We need 300,000 pins a year for the folding hinges of earmuffs. Each joins a yoke to a lug that turns 110 degrees between its ears. Measured from the middle of the hinge, the ears reach 23 mm to each side and the lug 10 mm; all have a 4 mm bore. Both outer faces have a round recess, 7.6 mm across and 2 mm deep, and nothing may stand out of it. The pin goes in by hand from one side and must not work loose. Pulling the earmuffs wide open presses the lug across it with about 240 N. It must not conduct electricity, and it meets sweat and dust.

A pin that pushes in once and holds itself suits hand assembly, so I give it a head at one end and a split snap at the other. It is moulded in nylon (PA6), which is tough and does not conduct.

The shank is 3.8 mm, a running fit in the 4 mm bore. In double shear it carries 240 / (2 × 11.3) = 11 MPa; bending adds more, and that needs a test. The head is 7.2 mm across and 1.6 mm high, so it sits 0.4 mm below the outer face when pressed home. The pin measures 42.4 mm between head and snap, and the ears 42 mm between the floors of their recesses, so it can slide by 0.4 mm. A 2 mm head would then stand out by 0.4 mm; this one comes no further than flush.

The far end is 4.8 mm across its two prongs and catches 0.4 mm behind the ear on each side. The split is 7.5 mm long, so closing a prong strains it by about 1.5 × 1.1 × 0.4 / 7.5² = 1.2%. It ends almost 4 mm short of the lug, which therefore bears on solid shank. The snap is widened only in the direction in which its prongs close, or it would not pass the bore. The split runs straight through, so the pin can lie in the mould's parting without side cores.

The part in CadQuery (millimetres):

```python
"""Hinge pin."""

import cadquery as cq

play = 0.2
head_d = 7.2
knuckle_w, bore_d, recess_h, pin_slot_l = 46, 4, 2, 7.5
catch, split_w, nose_l = 0.4, 1.6, 1.6  # snap head


def snap_shank(hole_d, length, split_l):
    """A shank that turns in its hole, with a split head below z = 0 that closes to pass it."""
    shank = cq.Workplane("XY").circle((hole_d - play) / 2).extrude(length)
    nose = (
        cq.Workplane("XY")
        .slot2D(hole_d + 2 * catch, hole_d - play)
        .extrude(-nose_l, taper=22)
    )
    split = (
        cq.Workplane("XZ")
        .slot2D(2 * split_l, split_w, 90)
        .extrude(hole_d, both=True)
    )
    return shank.union(nose).cut(split)


grip = knuckle_w / 2 - recess_h
head_h = recess_h - 2 * play  # the pin can slide by 2 * play, and its head still stays in the recess
pin = (
    cq.Workplane("XY", origin=(0, 0, grip))
    .circle(head_d / 2)
    .extrude(head_h)
    .faces(">Z")
    .edges()
    .fillet(0.4)
)
shank = snap_shank(bore_d, 2 * (grip + play), pin_slot_l)
pin = pin.union(shank.translate((0, 0, -grip - 2 * play)))  # it snaps behind the far ear

result = pin
```
